- Task: close and seal a reusable polypropylene centrifuge tube, by gloved hand, with at most 0.7 N m.
- Datum: the tube's flat rim, measured downward.
- Lip: 11.4 mm outside, plain for 1.8 mm.
- Neck thread: 13 x 2.12 mm, single start, right hand, 0.72 mm deep, from 2.3 to 7.7 mm.
- Mouth: 9.2 mm at the rim, narrowing evenly to 8.3 mm at 4.5 mm; edge radius 0.15 mm.
- Shoulder: reaches 14 mm across at 10.6 mm down; stay clear of it.
- Room: 19 mm across, 11.5 mm above the rim.
- Pressure in the spin, with a quarter in hand: 51 bar at one side of the mouth, 26 bar on average. The seal must close before the cap is tight.
- Nothing that touches the sample may corrode, shed or need lubricant. The part meets 121 °C steam, ethanol and dilute bleach.
- Quantity: 100,000 a year, at a few cents each.

A few cents leave no money for a separate liner. The seal is a tapered ring moulded under the roof, in polypropylene, which bears the steam, ethanol and bleach. It presses 0.20 mm into the mouth 1.3 mm down and 0.15 mm at its root, so it touches 1.0 mm, or 170 degrees, before the roof lands on the rim. Its tip narrows to 8.14 mm to find the mouth.

The roof is 2.5 mm thick: as a disc of 5.9 mm radius under 26 bar it sees about 18 MPa, against a yield near 25.

The cap is injection moulded on an unscrewing core. The ring has no undercut, and the lip's groove, 11.8 mm, is narrower than the thread's 11.96 mm crests, so the core's nose comes out. A central gate fills the ring evenly.

Outside, 18 ribs drafted 1 degree stand 0.5 mm proud of the skirt for gloved fingers. The thread stops below the step to the narrower crown, which keeps about 0.85 mm of wall outside the thread's root.

The model, in CadQuery:

```python
"""Cap, upright. Z runs up from its open end; the tube's rim, the brief's datum, meets the roof at z = 8."""

from math import atan, radians, tan
import cadquery as cq

DRAFT = 1
SLOPE = tan(radians(DRAFT))
THREAD_D = 13
THREAD_L = 5.4
RUN_OUT = 0.5
MOUTH_D = 9.2
MOUTH_R = 0.15
TAPER = 1 / 5
CAP_H = 10.5
RIM_D = 16.5
RIM_H = 1
SKIRT_D = 15.3
STEP_Z = 6.5
STEP_RISE = 0.1
CROWN_D = 14.4
CROWN_R = 1.8
EDGE_R = 0.2
PIP_D = 1.5
PIP_H = 0.2
GATE_D = 0.8
RIBS = 18
RIB_D = 16.3
RIB_R = 3
RIB_FOOT_W = 1.1
RIB_KNEE_W = 0.8
RIB_TIP_W = 0.45
RIB_FLANK = 10
ROOF = 2.5
GROOVE_D = 11.8
THREAD_START = 0.3
THREAD_SPARE = 0.3
LEAD_IN = 0.5
ROOT_R = 0.3
RING_H = 2.3
RING_LAND = 1.3
RING_BORE = 7
RING_BLEND = 1
ROOT_PRESS = 0.15
SEAL_PRESS = 0.2
CEILING = CAP_H - ROOF
THREAD_END = THREAD_START + THREAD_L + THREAD_SPARE


def rounded(points, *fillets):
    sketch = cq.Sketch().polygon([*points, points[0]])
    for (x, y), radius in fillets:
        sketch = sketch.vertices(cq.NearestToPointSelector((x, y, 0))).fillet(radius).reset()
    return sketch


def grip_rib():
    top = (RIB_D / 2 - SLOPE * (CAP_H - RIM_H), CAP_H)
    # From the side: upright, then curving in to the top
    side = rounded([(0, RIM_H), (RIB_D / 2, RIM_H), top, (0, CAP_H)], (top, RIB_R))
    rib = cq.Workplane("XZ").placeSketch(side).extrude(RIB_FOOT_W, both=True)
    # From the front: narrowing to a point, with flanks that spread toward the skirt
    front = cq.Workplane("YZ", origin=(RIM_D / 2, 0, 0))
    knee_z = CAP_H - RIB_R
    lean = atan((RIB_FOOT_W - RIB_KNEE_W) / 2 / (knee_z - RIM_H))
    tip = RIB_TIP_W / 2
    for depth in (0, RIB_R):
        spread = depth * tan(radians(RIB_FLANK))
        foot = RIB_FOOT_W / 2 + spread
        knee = RIB_KNEE_W / 2 + spread
        # Middle of the arc that leaves the flank tangentially and ends at the tip
        bulge = tan((atan((knee - tip) / RIB_R) - lean) / 2)
        mid_y = (knee + tip + RIB_R * bulge) / 2
        mid_z = (knee_z + CAP_H + (knee - tip) * bulge) / 2
        front = (
            front.workplane(offset=-depth)
            .moveTo(foot, RIM_H)
            .lineTo(knee, knee_z)
            .threePointArc((mid_y, mid_z), (tip, CAP_H))
            .lineTo(-tip, CAP_H)
            .threePointArc((-mid_y, mid_z), (-knee, knee_z))
            .lineTo(-foot, RIM_H)
            .close()
        ) if depth == 0 else (
            front.add(
                cq.Workplane("YZ", origin=(RIM_D / 2 - depth, 0, 0))
                .moveTo(foot, RIM_H)
                .lineTo(knee, knee_z)
                .threePointArc((mid_y, mid_z), (tip, CAP_H))
                .lineTo(-tip, CAP_H)
                .threePointArc((-mid_y, mid_z), (-knee, knee_z))
                .lineTo(-foot, RIM_H)
                .close()
            ).toPending()
        )
    wires = front.ctx.popPendingWires()
    rib = rib.intersect(cq.Workplane(obj=cq.Solid.makeLoft([wires[0], wires[-1]])))
    return rib.faces(">X").edges().filter(lambda e: e.Length() > RIB_R).fillet(EDGE_R)


skirt, groove, ring_bore = SKIRT_D / 2, GROOVE_D / 2, RING_BORE / 2
step = (skirt - SLOPE * (STEP_Z - RIM_H), STEP_Z)
crown = (CROWN_D / 2, STEP_Z + STEP_RISE)
top = (CROWN_D / 2 - SLOPE * (CAP_H - STEP_Z), CAP_H)
groove_z = THREAD_END + RUN_OUT
root = (MOUTH_D + ROOT_PRESS) / 2
seal = (MOUTH_D - TAPER * RING_LAND + SEAL_PRESS) / 2
tip_z = CEILING - RING_H
rib = grip_rib()

# Rim, skirt and crown
outline = rounded(
    [(0, 0), (RIM_D / 2, 0), (RIM_D / 2 - SLOPE * RIM_H, RIM_H), (skirt, RIM_H),
     step, crown, top, (0, CAP_H)],
    (top, CROWN_R),
    ((skirt, RIM_H), EDGE_R), (step, EDGE_R), (crown, EDGE_R),
)
cap = cq.Workplane("XZ").placeSketch(outline).revolve()
ribs = cq.Workplane().polarArray(0, 0, 360, RIBS).eachpoint(lambda loc: rib.val().moved(loc))
cap = cap.union(ribs)

# Threaded bore with its lead-in, groove for the neck's lip, and the sealing ring
hollow = rounded(
    [(0, 0), (THREAD_D / 2 + LEAD_IN, 0), (THREAD_D / 2, THREAD_START), (THREAD_D / 2, THREAD_END),
     (groove + SLOPE * (CEILING - groove_z), groove_z), (groove, CEILING),
     (root, CEILING), (seal, CEILING - RING_LAND), (seal - LEAD_IN, tip_z),
     (ring_bore + SLOPE * RING_H, tip_z), (ring_bore, CEILING), (0, CEILING)],
    ((THREAD_D / 2, THREAD_END), ROOT_R), ((groove, CEILING), ROOT_R),
    ((root, CEILING), MOUTH_R),
    ((ring_bore, CEILING), RING_BLEND),
)
cap = cap.cut(cq.Workplane("XZ").placeSketch(hollow).revolve())

# Gate pip
cap = cap.union(cq.Solid.makeCone(PIP_D / 2, GATE_D / 2, PIP_H, cq.Vector(0, 0, CAP_H)))

result = cap
```
